The cap closes the top of an indoor delivery robot, 390 × 440 mm in plan with 65 mm corners, and frames its touchscreen; guests lean on it with 200 N, and 1,000 a year are needed. From the middle of the robot's plan, at the height of the frame's upper face (x right, y rear, z up), the frame has 5.2 mm screw holes at (±176, −125) and (±176, 152), the 217 × 120 mm picture is centred at z 33.5 and rises 4.3° to the rear, and a camera looks up at y −160 through a window 14.4 mm across. The side panels end at z −45, door and rear shell at z 2.5 with 45 mm rounds down to y ∓156, and the shut door's tongue, 240 mm wide, must hook behind the cap: it rises to z 8.5, with its front 4 mm behind the robot's face.

A large visible shell with bosses, wanted 1,000 times a year, suits injection moulding: ABS, 3 mm thick, drawn upward off its core with 0.6° of draft, then painted. The wall also suits the door's tongue. At that height its inner face lies 3.5 mm behind the robot's face, so the tongue has 0.5 mm of play.

The middle slopes at the screen's own 4.3°, so the gap to the glass stays even, and the 224 × 126 mm window leaves about 3 mm round the picture. The camera's hole is 15 mm across.

Four bosses, 10.5 mm at their ends and cored 5.6 mm for M4 inserts, stand on the frame, so screws come from below and none show; the frame's wide holes take up the moulding's scatter. The bosses' walls are about 3 mm thick at their roots, as thick as the cap itself, where some 60% is the rule. Under a plain wall the plastic would gather to 3.75 mm where they meet it, and sink marks would show through the paint. So the mould's core reaches 1 mm further into the cap's wall, both inside each boss and in a ring 2 mm wide round it, which brings that spot down to 3.1 mm; bosses that kept to the 60% would gather 3.3 mm on a plain wall. The lower edge follows the neighbours, with gaps of 1 mm over the door and side panels and 0.6 mm over the rear shell. The rim is rounded 3 mm.

The model, in CadQuery:

```python
"""Cap. The origin is on the floor, at the middle of the robot's plan; the frame's upper face is at z = 947.04."""

import math
import cadquery as cq

WIDTH, DEPTH, CORNER = 390, 440, 65
SIDE, BACK = WIDTH / 2, DEPTH / 2
CY = BACK - CORNER
WALL, SEAM, DRAFT = 3, 0.6, 0.6
LEAN = math.tan(math.radians(DRAFT))
COLLAR_TOP = 295
DOOR_TOP = 949.5
CAP_Z = 903
RIM_Z = 970
DOOR_ROUND = 45
PLINTH_HALF, PLINTH_FOOT, PLINTH_TILT, PLINTH_KNEE, PLINTH_CROWN = 124, 172, 4.3, 80, 700
RIM_TILT = 1.3  # the rim rises a little toward the back
SCREEN_WINDOW = (224, 126)
CAMERA_Y = -160
CAMERA_D = 15


def pair(x, *rest):
    return [(-x, *rest), (x, *rest)]


PLATE = 3.04
BOSS_D = 10.5
INSERT_D = 5.6
INSERT_L = 5
HOLLOW_D, HOLLOW_DEEP = 15.6, 1  # the hollow in the wall at each boss's root leaves a ring 2 mm wide round the boss
TOP_Z = 944
POST_X = 176
CAP_SCREWS = pair(POST_X, -125) + pair(POST_X, 152)


def cones(points, z, d0, d1, length):
    """Upright cones standing at height z."""
    cone = cq.Solid.makeCone(d0 / 2, d1 / 2, length)
    return cq.Workplane(obj=cq.Compound.makeCompound([cone.moved(cq.Location((x, y, z))) for x, y in points]))


def rounded(w, h, r):
    return cq.Sketch().rect(w, h).vertices().fillet(r)


def plan(inset):
    """The robot's outline in plan."""
    return rounded(WIDTH - 2 * inset, DEPTH - 2 * inset, CORNER - inset)


def bosses(points, z, length, within, d=BOSS_D, bore=INSERT_D):
    """Drafted, cored screw bosses from their end faces upward, trimmed to the solid within."""
    return (
        cones(points, z, d, d + 2 * LEAN * length, length)
        .cut(cones(points, z, bore - 0.05, bore - 2 * LEAN * length, length))
        .intersect(within)
    )


def plinth_z(y):
    """Height of the cap's middle: a slope that frames the screen, and a crown behind it."""
    return RIM_Z + 0.5 + (y + BACK) * math.tan(math.radians(PLINTH_TILT)) - max(y - PLINTH_KNEE, 0) ** 2 / (2 * PLINTH_CROWN)


def knot_points(poles):
    """The points at the knots of a clamped, uniform cubic B-spline with these poles."""
    last = len(poles) - 4
    points = [poles[0]]
    for k in range(1, last + 1):
        weights = (1 / 6, 2 / 3, 1 / 6)
        if k == 1:
            weights = (1 / 4, 7 / 12, 1 / 6)
        elif k == last:
            weights = (1 / 6, 7 / 12, 1 / 4)
        points.append(tuple(sum(w * p[i] for w, p in zip(weights, poles[k:k + 3])) for i in (0, 1)))
    return points + [poles[-1]]


def cap_section(y, drop):
    top, rim, reach, low = plinth_z(y) - drop, RIM_Z + (y + BACK) * math.tan(math.radians(RIM_TILT)) - drop, SIDE + 5, CAP_Z - 60
    edge = PLINTH_HALF - drop / 3
    flank = [(edge - 40, top), (edge - 6, top), (edge + 2, top), (edge + 8, top), (edge + 22, rim), (PLINTH_FOOT, rim), (reach - 12, rim), (reach, rim)]
    poles = [(-x, z) for x, z in flank[::-1]] + flank
    spans = len(poles) - 3
    tangents = [tuple(3 * (b - a) for a, b in zip(p, q)) for p, q in (poles[:2], poles[-2:])]
    return (
        cq.Workplane("XZ", origin=(0, y, 0))
        .spline(knot_points(poles), tangents=tangents, parameters=list(range(spans + 1)), scale=False)
        .lineTo(reach, low)
        .lineTo(-reach, low)
        .close()
        .val()
    )


def cap_body(inset=0, low=CAP_Z):
    stations = [(BACK + 2) * (k / 6 - 1) for k in range(13)]
    body = (
        cq.Workplane("XY", origin=(0, 0, low))
        .placeSketch(plan(inset + (low - CAP_Z) * LEAN))
        .extrude(140, taper=DRAFT)
        .intersect(cq.Workplane(obj=cq.Solid.makeLoft([cap_section(y, inset) for y in stations])))
    )
    if not inset:
        walls = body.faces().filter(lambda f: abs(f.normalAt().z) < 0.05)
        body = walls.edges().filter(lambda e: e.BoundingBox().zmin > RIM_Z - 1).fillet(WALL)
    return body


def door_outline(gap):
    """The door seen from the side, grown by gap."""
    rear, top = gap - CY - 1, DOOR_TOP + gap
    return (
        cq.Workplane("YZ", origin=(-WIDTH, 0, 0))
        .polyline([(-BACK - 5, COLLAR_TOP), (rear, COLLAR_TOP), (rear, top), (-BACK - 5, top)])
        .close()
        .extrude(2 * WIDTH)
        .edges("|X and >Y and >Z")
        .fillet(DOOR_ROUND + gap)
    )


cap = (
    cap_body()
    .cut(cap_body(WALL, CAP_Z - 1))
    .cut(door_outline(1))
    .cut(door_outline(SEAM).rotate((0, 0, 0), (0, 0, 1), 180))
)

window = cq.Workplane("XY", origin=(0, 0, RIM_Z)).placeSketch(rounded(*SCREEN_WINDOW, 2)).extrude(40, taper=1)
camera = cq.Workplane("XY", origin=(0, CAMERA_Y, CAP_Z)).circle(CAMERA_D / 2).extrude(80)
cap = cap.cut(window).cut(camera)

# against sink marks over the bosses
hollows = cones(CAP_SCREWS, TOP_Z + PLATE, HOLLOW_D, HOLLOW_D - 2 * LEAN * 60, 60).intersect(cap_body(WALL - HOLLOW_DEEP))
inserts = cq.Workplane("XY", origin=(0, 0, TOP_Z + PLATE)).pushPoints(CAP_SCREWS).circle(INSERT_D / 2).extrude(INSERT_L + 1)
cap = (
    cap.cut(hollows)
    .union(bosses(CAP_SCREWS, TOP_Z + PLATE, 60, cap_body(WALL / 2)))
    .cut(inserts)
)

result = cap
```
